Each track of a pipe crawler hangs on two legs that form a four-bar linkage. This is the lower one, between the body and the track's bracket.

Lengthwise positions are from the bracket's middle.
- Inner pivot: turns freely on a 10 mm pin between two end plates, whose inner faces lie at −55 and +71 mm.
- Outer pivot: parallel to it and 61.6 mm away, also on a 10 mm pin. It joins the bracket's knuckle, 78 mm wide, which has a 0.5 mm friction washer glued to its −end with 0.1 mm of glue.
- The outer joint must enter with 0.6 mm of play, yet clamp at any angle and hold 17 N m. Clamping must not bend the leg.
- Axial load: 400 N.
- One piece must serve both sides of the vehicle.
- Wet, gritty surroundings; 80 a year.

Clamping without bending decides this shape. Ears strong enough for the load are too stiff for a screw to close 0.6 mm of play. So only one ear is bored 10 mm; the other has a 14 mm bore, in which a separate sleeve slides. The screw pushes the sleeve against the bracket, and the bracket against its washer.

The leg is milled from 6061-T6. The slot is 79.2 mm wide: bracket, glue, washer and play. The ears are 14.9 mm wide each. The plain ear takes the whole 17 N m; where it is 10 mm thick, the stress is 17,000/(14.9 × 10²/6) = 68 MPa, well below yield.

At the inner pivot the leg is 125 mm wide, with 0.5 mm of play at each end plate. The web lies midway between top and bottom, so the leg can be turned over for the other side. Knuckles of 9.5 mm radius leave 2.5 mm round the sleeve.

The part in CadQuery (millimetres):

```python
"""Lower leg."""

from math import hypot
import cadquery as cq

ANKLE = (84, 96)
INDEX_HOLES = [(38, 137), (29, 115), (21, 95)]  # the lower leg's top pin: for flat floors; for the narrowest stance, in pipes from 400; for 14 degrees of camber, which lies flat in a pipe of 900
STAY = INDEX_HOLES[0]
PIN_D = 10
KNUCKLE_R = 9.5
LEG_Y = 49
LEG_W = 109
BRACKET_W = 78
LEG_T = 10
BODY_Y = (-6, 120)
WASHER_T, GLUE_LINE, FORK_PLAY, END_PLAY = 0.5, 0.1, 0.6, 0.5  # a friction washer on one end of a knuckle, and the room at its other end; the lower leg's at each end plate
NOTCH_W = BRACKET_W + GLUE_LINE + WASHER_T + FORK_PLAY
CLAMP_D, CLAMP_L = 14, 16  # a sleeve slides in one ear and takes that room up, so that the screws needn't bend the fork
LEAD = 0.4

LOWER_LEG_L = hypot(ANKLE[0] - STAY[0], ANKLE[1] - STAY[1])


def make_lower_leg():
    """From its top pin at the origin to the inner bracket on +x; y = 0 is the bracket's middle."""
    front, rear = BODY_Y[0] - LEG_Y + END_PLAY, BODY_Y[1] - LEG_Y - END_PLAY
    head = cq.Workplane("XZ", origin=(0, front, 0))
    tail = cq.Workplane("ZX", origin=(0, rear, 0))
    ear = cq.Workplane("ZX", origin=(0, LEG_W / 2, 0))

    leg = (
        head.pushPoints([(0, 0), (LOWER_LEG_L, 0)])
        .circle(KNUCKLE_R)
        .extrude(front - rear)
        .moveTo(LOWER_LEG_L / 2, 0)
        .rect(LOWER_LEG_L, LEG_T)
        .extrude(front - rear)
        .edges("|Y")
        .filter(lambda e: abs(abs(e.Center().z) - LEG_T / 2) < 0.01)
        .fillet(5)
    )

    notch = (
        cq.Workplane("XY")
        .box(40, NOTCH_W, 3 * KNUCKLE_R)
        .edges("|Z")
        .fillet(3.5)
        .translate((LOWER_LEG_L + 4, 0, 0))
    )
    corner = (
        cq.Workplane("XY")
        .box(120, 40, 3 * KNUCKLE_R)
        .edges("|Z")
        .fillet(7)
        .translate((LOWER_LEG_L + 14, front + LEG_W + 20, 0))
    )
    leg = leg.cut(notch).cut(corner)

    # Through, with a lead-in at both mouths.
    leg = (
        leg.copyWorkplane(head)
        .pushPoints([(0, 0), (LOWER_LEG_L, 0)])
        .cskHole(PIN_D, PIN_D + 2 * LEAD, 90)
        .copyWorkplane(tail)
        .pushPoints([(0, 0)])
        .cskHole(PIN_D, PIN_D + 2 * LEAD, 90)
    )

    # The clamp sleeve's bore, in the ear on +y
    return (
        leg.copyWorkplane(ear)
        .pushPoints([(0, LOWER_LEG_L)])
        .cskHole(CLAMP_D, CLAMP_D + 0.6, 90, depth=CLAMP_L)
    )


result = make_lower_leg()
```
